- Carries a servo motor's rotor and drives the machine: 40 N m peak, 4000 rpm, 650 N sideways at x = -26.2.
- Datum: mounting face, x rearward, mm.
- Output: Ø15.875 from x = -52.4, usable for 47.6; 4.76 key.
- Housing hole Ø24.5, up to x = 7.
- Front bearing 25×15 at x = 11, held both ways, circlip in front. Rear bearing 20×14 at x = 163.
- A loose ring, bore 32, lies at x = 26 to 36. It may slide back 1 mm, no further.
- Four rotor cores, bore 30 H6, from x = 53.75 to 151.75, shrunk on. Two 8×7×45 keys, 4 deep, centred at x = 78.25 and 127.25, the second turned 7.5°.
- Encoder hub, bore 10, at x = 187.5 to 212.5. Set screws at x = 209.5, one in line with the output key, one 90° away.
- 1,500 a year.

The output end is the thinnest loaded part, and its diameter is given. Under the 2.75 mm keyway a 13.1 mm circle remains, where 40 N m gives 16 × 40,000 / (π × 13.125³) = 90 MPa. At the keyway's inner end the side load adds 650 × 16.8 / 221 = 49 MPa of bending. Tempered 42CrMo4 carries this with room for the notches.

Diameters rise from both ends to a 36 mm collar, so everything slides on from its own side. The collar starts at x = 37 and stops the loose ring. A 31 mm shoulder backs the front bearing, with a circlip groove ahead of it.

The 24 mm land runs on past the end of the housing hole, to x = 7.5, and rises from there at 45° to the bearing seat's 25.01 mm at x = 8. A longer slope, from x = 6 to 7.5, would already be 24.67 mm across at x = 7 and foul the 24.5 mm hole. The short one still leaves 1.7 mm of full seat ahead of the circlip groove.

The core seat is 30.03 mm, which leaves 0.008 to 0.03 mm of shrink.

The encoder stub is 9.99 mm, a sliding fit, with a flat under one set screw.

It is turned from bar, the keyways and flat are milled, and the seats are ground between centres so that they share one axis.

The part in FreeCAD (millimetres):

```python
"""Shaft, built along z: z = 0 is the mounting face, and z here is the brief's x."""

import math
import FreeCAD as App
import Part
from FreeCAD import Vector

SHEET = 0.5  # with its varnish
END_SHEETS = 5  # at each end of the stack
TOOTHED_SHEETS = 193
FRONT_LEN = 52
STACK_LEN = SHEET * (TOOTHED_SHEETS + 2 * END_SHEETS)  # gauged under the press, and brought within 0.25 by adding or leaving out toothed sheets
REAR_LEN = 28.5
REAR_AT = FRONT_LEN + STACK_LEN
ACTIVE_LEN = SHEET * TOOTHED_SHEETS
ACTIVE_AT = FRONT_LEN + END_SHEETS * SHEET
MIDDLE = ACTIVE_AT + ACTIVE_LEN / 2
LEAD_IN = 0.5
NOSE_R = 0.4  # left in turned corners
OUTPUT_D = 15.875
OUTPUT_LEN = 52.4
OUTPUT_USABLE = 47.6
KEYWAY_W, KEYWAY_DEPTH, KEYWAY_LEN = 4.76, 2.75, 43  # for a 3/16 in square key
REAR_SPIGOT_H = 4
FRONT_BEARING = (25, 52, 15)  # 6205
REAR_BEARING = (20, 47, 14)  # 6204
RING_TIGHT = 0.01  # of the shaft in the inner rings
FRONT_SEAT_D, REAR_SEAT_D = FRONT_BEARING[0] + RING_TIGHT, REAR_BEARING[0] + RING_TIGHT
FRONT_BEARING_AT = 11
FRONT_WALL = 7
KEEPER_AT = FRONT_BEARING_AT + FRONT_BEARING[2]
KEEPER_T = 10
KEEPER_FLOAT = 1
SEAL_LAND_D = 24
CIRCLIP_GROOVE_D = 23.9
CIRCLIP_GROOVE_W = 1.3
REAR_BEARING_IN = 9.5  # from the end of the stack
WEB_TOP = REAR_LEN + REAR_SPIGOT_H
ROWS = 4
SKEW = 7.5
CORE_LEN = 24.5
CORE_BORE = 30
CORE_SEAT_D = 30.03
ROTOR_LEN = ROWS * CORE_LEN
ROTOR_AT = MIDDLE - ROTOR_LEN / 2
KEY_W = 8
KEY_H = 7
KEY_LEN = 45
KEY_SUNK = 4
KEYS = [(MIDDLE - CORE_LEN, 0), (MIDDLE + CORE_LEN, SKEW)]  # place and angle: the second keyway skews the rear two rows
FRONT_SHOULDER_D, COLLAR_D, REAR_SHOULDER_D, NECK_D = 31, 36, 26, 14
COLLAR_AT = KEEPER_AT + KEEPER_T + KEEPER_FLOAT
CENTRE_D = 3.5
MOUNT_SUNK = 1.5
MOUNT_AT = REAR_AT + WEB_TOP - MOUNT_SUNK
HUB_LEN = 25
HUB_AT = MOUNT_AT + 3
STUB_D, STUB_AT, STUB_FLAT, STUB_FLAT_LEN = 9.99, HUB_AT - 2.5, 4.5, 8  # 10 g6; the hub is fixed wherever the stack's length puts it
SHAFT_END = HUB_AT + HUB_LEN + 1


def tan(degrees):
    return math.tan(math.radians(degrees))


def section(points):
    """Half a section through the axis: corners (radius, z); a third number rounds that corner."""
    corners = [Vector(p[0], 0, p[1]) for p in points]
    bends = []  # start, middle and end of each corner
    for i, corner in enumerate(corners):
        if len(points[i]) == 3:
            radius = points[i][2]
            before = (corners[i - 1] - corner).normalize()
            after = (corners[(i + 1) % len(corners)] - corner).normalize()
            half = before.getAngle(after) / 2
            reach = radius / math.tan(half)
            inward = (before + after).normalize()
            bends.append((corner + before * reach, corner + inward * (radius / math.sin(half) - radius), corner + after * reach))
        else:
            bends.append((corner, None, corner))
    edges = []
    for i, (start, middle, end) in enumerate(bends):
        edges.append(Part.LineSegment(bends[i - 1][2], start).toShape())
        if middle is not None:
            edges.append(Part.Arc(start, middle, end).toShape())
    return Part.Face(Part.Wire(edges))


def band(inner_r, outer_r, z0, z1):
    return section([(inner_r, z0), (outer_r, z0), (outer_r, z1), (inner_r, z1)])


def turned(face):
    return face.revolve(Vector(0, 0, 0), Vector(0, 0, 1), 360)


def keyway(z, length, width, floor, angle=0):
    """A round-ended cutter along z, centred at z, with its floor at this distance from the axis."""
    r, end = width / 2, (length - width) / 2
    a, b = Vector(-r, floor, z - end), Vector(-r, floor, z + end)
    c, d = Vector(r, floor, z + end), Vector(r, floor, z - end)
    wire = Part.Wire([
        Part.LineSegment(a, b).toShape(),
        Part.Arc(b, Vector(0, floor, z + length / 2), c).toShape(),
        Part.LineSegment(c, d).toShape(),
        Part.Arc(d, Vector(0, floor, z - length / 2), a).toShape(),
    ])
    return Part.Face(wire).extrude(Vector(0, KEY_H, 0)).rotated(Vector(0, 0, 0), Vector(0, 0, 1), angle)


REAR_BEARING_AT = REAR_AT + REAR_BEARING_IN
OUTPUT_ROOT = OUTPUT_USABLE - OUTPUT_LEN
FRONT_STEPS = [(OUTPUT_D, OUTPUT_ROOT, 1.2), (SEAL_LAND_D, FRONT_WALL, NOSE_R), (FRONT_SEAT_D, KEEPER_AT, 0.8), (FRONT_SHOULDER_D, COLLAR_AT, 0.8)]
REAR_STEPS = [(STUB_D, STUB_AT, 0.8), (NECK_D, REAR_BEARING_AT + REAR_BEARING[2] + 0.5, 1.2), (REAR_SEAT_D, REAR_BEARING_AT, 0.8),
              (REAR_SHOULDER_D, ROTOR_AT + ROTOR_LEN + 0.5, 1.2), (CORE_SEAT_D, ROTOR_AT, NOSE_R)]


def stepped(steps, start, way):
    """From one end of the shaft up to the collar; every step begins with a chamfer."""
    points, last = [], 0
    for d, end, root in [*steps, (COLLAR_D, None, 0)]:
        edge = 0.8 if not points else min(LEAD_IN, (d - last) / 2 - points[-1][2] - 0.01)
        if edge < 0.3:  # a low step is one slope at 45 degrees, which starts clear of the housing's hole
            points[-1] = (last / 2, start + way * 0.5)
            points.append((d / 2, start + way * (0.5 + (d - last) / 2)))
        else:
            points += [(d / 2 - edge, start), (d / 2, start + way * edge)]
        if end is not None:
            points.append((d / 2, end, root))
        start, last = end, d
    return points


SHAFT_FRONT = stepped(FRONT_STEPS, -OUTPUT_LEN, 1)
SHAFT_REAR = stepped(REAR_STEPS, SHAFT_END, -1)

centre = CENTRE_D / 2 / tan(30)
shaft = turned(section([(0, centre - OUTPUT_LEN), (CENTRE_D / 2, -OUTPUT_LEN), *SHAFT_FRONT, *SHAFT_REAR[::-1], (CENTRE_D / 2, SHAFT_END), (0, SHAFT_END - centre)]))
shaft = shaft.cut(turned(band(CIRCLIP_GROOVE_D / 2, COLLAR_D / 2, FRONT_BEARING_AT - CIRCLIP_GROOVE_W, FRONT_BEARING_AT)))
# the flat for the encoder's set screw
shaft = shaft.cut(Part.makeBox(STUB_D, STUB_D, STUB_FLAT_LEN, Vector(-STUB_D / 2, STUB_FLAT, SHAFT_END - STUB_FLAT_LEN)))
shaft = shaft.cut(keyway(-OUTPUT_LEN, 2 * KEYWAY_LEN, KEYWAY_W, OUTPUT_D / 2 - KEYWAY_DEPTH))
for z, angle in KEYS:
    shaft = shaft.cut(keyway(z, KEY_LEN, KEY_W, CORE_BORE / 2 - KEY_SUNK, angle))

result = shaft
Part.show(result)
```
